A solenoid's fixed pole closes the top of its pressure tube and carries the coil's yoke. Heights are from the pole face, positive away from the armature.

- Tube: 10 mm bore, 11.6 mm outside, ending at 4.9 with a 0.4 mm chamfer; joined by a weld that must hold 10.3 bar, or 81 N. The tube's foot screws into the valve's cover and is tightened by its own 17 mm hexagon.
- Yoke: its upper leg, 1.5 mm thick with an 8.2 mm hole, lies at 10.2 and is clamped by an M8 x 1 nut 6.8 mm high. Neither the clamp load nor the nut's torque should pass through the weld.
- Armature: 9.8 mm across, held against the pole face by 60 Hz alternating current without buzzing.
- A copper ring, 8 mm outside, 5.5 mm inside and 1.2 mm thick, must sit in the pole without being struck.
- In contact with water; 20,000 a year.

The pole must carry the field and stand in water, which points to 430, a magnetic stainless steel. It is turned from bar, the stud first.

A 9.96 mm spigot fits the tube down to the pole face. Above it the head is 11.6 mm, flush with the tube. Its 0.4 mm chamfer forms a V with the tube's for the weld.

The head ends in a shoulder at 10.2. The yoke is clamped between that shoulder and the nut, so the clamp load stays above the weld. A slot in the stud's end takes a driver, to run the welded tube in and to hold the stop while the nut turns. A 6.6 mm relief, as long as the yoke is thick, lets the nut run right down.

The ring's groove is 5.4 to 8.1 mm across and 1.3 mm deep. The ring is silver-brazed against the groove's floor, as it would otherwise drop out. The copper then lies 0.1 mm below the face, where the armature can't strike it.

CAD program (CadQuery, mm):

```python
"""Core stop. z = 0 is the pole face. The coil nut clamps the yoke on its shoulder, so the weld bears none of that; its slot runs the tube in."""

import cadquery as cq

PILOT_SEAT_H = 1.2
STUD_D = 8
STUD_RELIEF_D = 6.6
STUD_CHAMFER = 0.8
SLOT_W = 1.5  # width and depth of the driver's slot
COIL_NUT_H = 6.8
CHAMFER = 0.5
TUBE_D, TUBE_BORE, TUBE_L, BASE_H = 11.6, 10, 36, 11.5
TUBE_HEXAGON_H = 3.5
ARMATURE_L = 29.5
PILOT_STROKE = 1
TIP_SQUEEZE = 0.2
TIP_LIP_T = 0.4
STOP_RELIEF_L, STOP_PLAY, WELD_CHAMFER = 1.5, 0.04, 0.4
SHADING_D, SHADING_BORE, SHADING_T, SHADING_PLAY = 8, 5.5, 1.2, 0.1
COIL_H = 24
COIL_PLAY = 0.3
YOKE_T = 1.5
YOKE_GAP = 0.5
ARMATURE_Z = PILOT_SEAT_H - TIP_SQUEEZE - TIP_LIP_T
POLE_Z = ARMATURE_Z + ARMATURE_L + PILOT_STROKE
YOKE_Z = BASE_H + TUBE_HEXAGON_H + YOKE_GAP
YOKE_H = COIL_H + COIL_PLAY + 2 * YOKE_T
STOP_SPIGOT_L = TUBE_L - POLE_Z
STOP_HEAD_L = YOKE_Z + YOKE_H - YOKE_T - TUBE_L
STOP_THREAD_L = COIL_NUT_H + CHAMFER


spigot, stud, head, c = (TUBE_BORE - STOP_PLAY) / 2, STUD_D / 2, STOP_SPIGOT_L + STOP_HEAD_L, STUD_CHAMFER
top = head + STOP_RELIEF_L + STOP_THREAD_L

stop = (
    cq.Workplane("YZ")
    .polyline([
        (0, 0), (spigot, 0), (spigot, STOP_SPIGOT_L), (TUBE_D / 2 - WELD_CHAMFER, STOP_SPIGOT_L), (TUBE_D / 2, STOP_SPIGOT_L + WELD_CHAMFER),
        (TUBE_D / 2, head), (STUD_RELIEF_D / 2, head), (STUD_RELIEF_D / 2, head + STOP_RELIEF_L), (stud, head + STOP_RELIEF_L),
        (stud, top - c), (stud - c, top), (0, top),
    ])
    .close()
    .revolve(360, (0, 0, 0), (0, 1, 0))
)
shading_groove = (
    cq.Workplane("XY")
    .circle((SHADING_D + SHADING_PLAY) / 2)
    .circle((SHADING_BORE - SHADING_PLAY) / 2)
    .extrude(SHADING_T + SHADING_PLAY)
)
slot = cq.Workplane("XY", origin=(0, 0, top - SLOT_W)).box(TUBE_D, SLOT_W, SLOT_W, centered=(True, True, False))

result = stop.cut(shading_groove).cut(slot)
```
